- One of two poles through which a robotic mower takes 8 A at 29.4 V when it backs into its dock.
- The dock's sprung finger slides onto it from the side and rests on its face; this happens several times a day.
- It sits on the outside of a plastic wall 3.1 mm thick, through a 6.2 mm hole. The wall's flat is 37 mm long and slants 33 degrees to the mower's travel.
- Inside, it feeds a crimped ring terminal with an M6 eye, 0.8 mm thick. The plastic may creep, and the electrical joint must not loosen when it does.
- Wet grass, fertiliser and hose water reach both ends.
- 6,000 a year.

A round head with a threaded stud is a plain bar job, so it is turned. C360 brass cuts cleanly and conducts well; nickel plating keeps wet fertiliser off it.

The head is 26 mm across and 2.2 high, which leaves a flat of 15 mm for the finger to find even if the mower docks a little crooked. A cone of 20 degrees all round lets the finger ride up from any side; being round, the contact needs no set angle in its hole. The cone begins only 0.2 mm above the wall and, as the wall slants 33 degrees, stands at 53 degrees to the travel. A smaller head, 20 across and 4 high with a 2.5 mm chamfer, would fail at this: its chamfer would begin 1.5 mm above the wall, so a finger that slides along the wall would catch on the upright rim, and at 45 degrees it would stand at 78 degrees to the travel, almost square to the finger. The wall's 37 mm flat has room for the wider head.

The stud is M6 and 15.5 mm long. That length comes from the stack: wall 3.1, washer 1.6, thin nut 3, terminal 0.8 and full nut 5.2 make 13.7. The thin nut clamps the wall; the terminal is then gripped between the two nuts, metal on metal. If the plastic creeps, the head may ease, but the current's path stays tight.

The part in CadQuery (millimetres):

```python
"""Charging contact."""

import cadquery as cq

CONTACT_D, CONTACT_H, CONTACT_STUD = 26, 2.2, 15.5
CONTACT_FLAT, CONTACT_RIM = 15, 0.2  # between them a cone of 20 degrees, which the dock's finger rides up


def turning(points):
    """A section of (radius, height) revolved about z."""
    return cq.Workplane("XZ").polyline(points).close().revolve(360, (0, 0, 0), (0, 1, 0))


contact = turning([
    (0, -CONTACT_H),
    (CONTACT_FLAT / 2, -CONTACT_H),
    (CONTACT_D / 2, -CONTACT_RIM),
    (CONTACT_D / 2, 0),
    (3, 0),
    (3, CONTACT_STUD - 0.7),
    (2.3, CONTACT_STUD),
    (0, CONTACT_STUD),
])

result = contact
```
